Each control surface of a small plane is worked by a servo through a short link. The link is the same in all four places, so 16,000 are needed a year.

Datum: the middle of the hole in the servo's arm.

- Servo arm: 1.5 mm thick, hole 1.4 mm across, 10 mm from the servo's shaft. The link must turn in it without a separate fastener.
- Surface end: a bought clevis whose pin lies 46 mm away and 2.7 mm to one side of the arm's middle. Its threaded bore, 1.2 × 0.25 mm, opens 19 mm before the pin and is 10 mm deep.
- The length must adjust, to set the surface's neutral.
- Load: push and pull of 16 N, the servo's 0.16 N m stall torque at 10 mm.
- Outdoor use, damp grass.

The link hooks itself into the arm with a Z-bend in 1.2 mm wire, which needs no fastener and turns freely in a 1.4 mm hole. Stainless spring steel stands the damp and the bending.

The Z steps 5.4 mm sideways, half of it to each side of the arm, so the long leg runs 2.7 mm off the arm's middle and straight to the clevis. That offset bends the wire: 16 N × 2.7 mm on a section modulus of 0.17 mm³ is 255 MPa, well within spring steel. In compression a 46 mm length buckles only at about 90 N.

The long leg ends 34 mm from the arm, with 10 mm of rolled thread. It stands 7 mm deep in the clevis, so 3 mm remain to screw in, and 3 mm out still leaves 4 mm engaged. A 5 mm tail beyond the arm keeps the rod from slipping out.

CAD program (build123d, mm):

```python
"""Pushrod. About the middle of its Z-bend."""

from build123d import *

ROD_D = 1.2
ROD_BEND_R = 2.4
ROD_STEP = 5.4
ROD_TAIL = 5
ROD_L = 34

with BuildPart() as rod:
    with BuildLine():
        FilletPolyline((-ROD_TAIL, 0, -ROD_STEP / 2), (0, 0, -ROD_STEP / 2), (0, 0, ROD_STEP / 2), (ROD_L, 0, ROD_STEP / 2), radius=ROD_BEND_R)
    with BuildSketch(Plane((-ROD_TAIL, 0, -ROD_STEP / 2), z_dir=(1, 0, 0))):
        Circle(ROD_D / 2)
    sweep()

result = rod.part
```
